- Two of these hold a dry aluminium housing inside a flooded hull, one at each end of the hull's middle ring.
- Datum: the housing's axis; 0 degrees is level, 90 is up.
- Housing: 160 mm outside, hard anodised. It slides in along the axis and must then be gripped without damage to its coating.
- Hull: three M4 threads on a radius of 95 mm, at 90, 230 and 310 degrees.
- Three 4 mm tie rods pass on a radius of 85 mm, at 45, 135 and 270 degrees.
- Room: radius 105 mm. At the sides, within 52 mm above and below the axis, a water duct leaves only 91 mm.
- Load: half of about 5 kg in air, so 25 N.
- Sea water.
- 40 a year.

A split ring does both jobs: it lets the housing slide, then grips it. Acetal is kind to the anodised surface and keeps the stainless screws off the aluminium. The ring is milled from plate 10 mm thick, and slit last so that the bore stays round while it is cut.

The bore is 160.3 mm, with a 1 mm chamfer on one face to lead the housing in. Closing 0.3 mm of play takes π × 0.3 = 0.9 mm off the circumference, well inside the 3 mm slit. One M4 screw across the slit, at 64 degrees, pulls it shut.

The outside is 90 mm in radius, 1 mm inside the duct's limit. Round ears of 8 mm radius carry the hull screws and tie rods. They and the clamp block lie above or below the duct and stay within about 103 mm. Fillets of 3.5 mm join ears and ring.

The model, in build123d:

```python
"""Cradle."""

import math
from build123d import *

CLEAR = {2: 2.4, 2.2: 2.5, 2.5: 2.9, 2.9: 3.3, 3: 3.4, 4: 4.5, 5: 5.5, 10: 10.2}  # clearance holes by thread
TUBE_D = 160
ROD_R = 85
ROD_ANGLES = (45, 135, 270)
CRADLE_T, CRADLE_R, CRADLE_SCREW_R, CRADLE_ANGLES, CRADLE_FILLET = 10, 90, 95, (90, 230, 310), 3.5
CLAMP_ANGLE, CLAMP_R, CLAMP_W, CLAMP_TOP, CLAMP_SLIT = 64, 97.5, 22, 102.5, 3
CRADLE_BORE = TUBE_D + 0.3
CRADLE_LEAD = 1
CRADLE_HOLE = 5
UP = (Align.CENTER, Align.CENTER, Align.MIN)
CUT = Mode.SUBTRACT
Y = Vector(0, 1, 0)


def polar(r, angle):
    return r * math.cos(math.radians(angle)), r * math.sin(math.radians(angle))


def facing(at, way, side=None):
    """A place whose z points along way, and whose x along side."""
    return Plane(origin=at, x_dir=side, z_dir=way).location


def rod(d, start, way, length, mode=Mode.ADD):
    """A round boss or hole."""
    with Locations(facing(start, way)):
        Cylinder(d / 2, length, rotation=(0, 0, 35), align=UP, mode=mode)


def block(xs, ys, zs, mode=Mode.ADD):
    """A pad or pocket between three pairs of limits."""
    with Locations((min(xs), min(ys), min(zs))):
        Box(*(abs(b - a) for a, b in (xs, ys, zs)), align=Align.MIN, mode=mode)


CRADLE_HOLES = [polar(CRADLE_SCREW_R, a) for a in CRADLE_ANGLES] + [polar(ROD_R, a) for a in ROD_ANGLES]


def cradle_outline():
    with BuildSketch() as outline:
        with Locations(Rot(0, 0, CLAMP_ANGLE)):
            Circle(CRADLE_R)
            RectangleRounded(CLAMP_TOP, CLAMP_W, 1, align=(Align.MIN, Align.CENTER))
        with Locations(*CRADLE_HOLES):
            Circle(8)
        fillet([v for v in outline.vertices() if abs(math.hypot(v.X, v.Y) - CRADLE_R) < 0.001], CRADLE_FILLET)
    return outline.sketch


with BuildPart() as cradle:
    extrude(cradle_outline(), CRADLE_T)
    with Locations((0, 0, CRADLE_T)):
        CounterSinkHole(CRADLE_BORE / 2, CRADLE_BORE / 2 + CRADLE_LEAD, counter_sink_angle=90)
    with Locations(*CRADLE_HOLES):
        Hole(CRADLE_HOLE / 2)
    with Locations(Rot(0, 0, CLAMP_ANGLE)):
        block((0, CLAMP_TOP), (-CLAMP_SLIT / 2, CLAMP_SLIT / 2), (0, CRADLE_T), CUT)
        rod(CLEAR[4], (CLAMP_R, -CLAMP_W / 2, CRADLE_T / 2), Y, CLAMP_W, CUT)

result = cradle.part
```
